- Holds a cooling pipe up in its bed while the cement sets, and afterwards in service.
- Datum: an M4 thread in the flat underside of a pump's aluminium rim.
- The pipe, Ø8, touches this underside. Its axis runs 13 mm inward of the thread and 4 mm below the face. A rounded corner of the base locates it from the inner side.
- The rim ends 10 mm outside the thread.
- Pushes on the pipe's ends are taken up elsewhere.
- Water at 5 to 30 °C, so the pipe can sweat.
- Four places round the pump; 1,600 a year.

A strip of 1 mm stainless steel 304 is enough, since the clip only has to nip the pipe, and it doesn't rust on a wet one. It is laser cut, 12 mm wide, and bent twice with an inside radius of 1 mm.

The foot lies on the rim. The web goes down past the pipe, and the toe turns under it. The toe's upper face is 7.6 ±0.2 mm below the rim, which is 0.2 to 0.6 mm less than the pipe's diameter. The strip gives a little as the screw is tightened, and presses the pipe against the rim. At exactly 8 mm the clip would touch the pipe but not nip it, and a bend that came out 0.2 mm too wide would let the pipe hang 0.2 mm off the metal. The toe reaches 3 mm beyond the pipe's middle, which keeps the pipe from slipping off it.

The web stands 0.5 mm clear of the pipe, so the rounded corner alone decides where the pipe lies. On the other side it leaves 4 mm to the M4 screw's head.

CAD program (OpenSCAD, mm):

```openscad
// Pipe clip.

$fn = 96;

m4_clearance_d = 4.5;
pipe_d = 8;
loop_r = 111;
clip_screw_x = 124;
clip_t = 1;
clip_w = 12;
clip_foot = 5;
clip_grip = 7.6;  // from the rim to the toe, 7.4 to 7.8: less than pipe_d, to nip the pipe
clip_web_x = loop_r + pipe_d / 2 + 0.5 + clip_t / 2 - clip_screw_x;
clip_toe_x = loop_r - 3 - clip_screw_x;

bend_r = 1.5 * clip_t;  // to the middle of the strip
inner_r = bend_r - clip_t / 2;
outer_r = bend_r + clip_t / 2;
eps = 0.01;

function arc(c, r, from, to, n = $fn / 4) =
    [for (i = [0 : n]) let (a = from + (to - from) * i / n) c + r * [cos(a), sin(a)]];

module clip_profile() {
    top_bend = [clip_web_x + bend_r, -clip_t / 2 - bend_r];
    low_bend = [clip_web_x - bend_r, -clip_grip - clip_t / 2 + bend_r];
    polygon(concat(
        [[clip_foot, 0]],
        arc(top_bend, outer_r, 90, 180),
        arc(low_bend, inner_r, 0, -90),
        [[clip_toe_x, -clip_grip], [clip_toe_x, -clip_grip - clip_t]],
        arc(low_bend, outer_r, -90, 0),
        arc(top_bend, inner_r, 180, 90),
        [[clip_foot, -clip_t]]
    ));
}

module clip() {
    difference() {
        rotate([90, 0, 0])
            linear_extrude(height = clip_w, center = true)
                clip_profile();
        translate([0, 0, -clip_t - eps])
            cylinder(d = m4_clearance_d, h = clip_t + 2 * eps);
    }
}

clip();
```
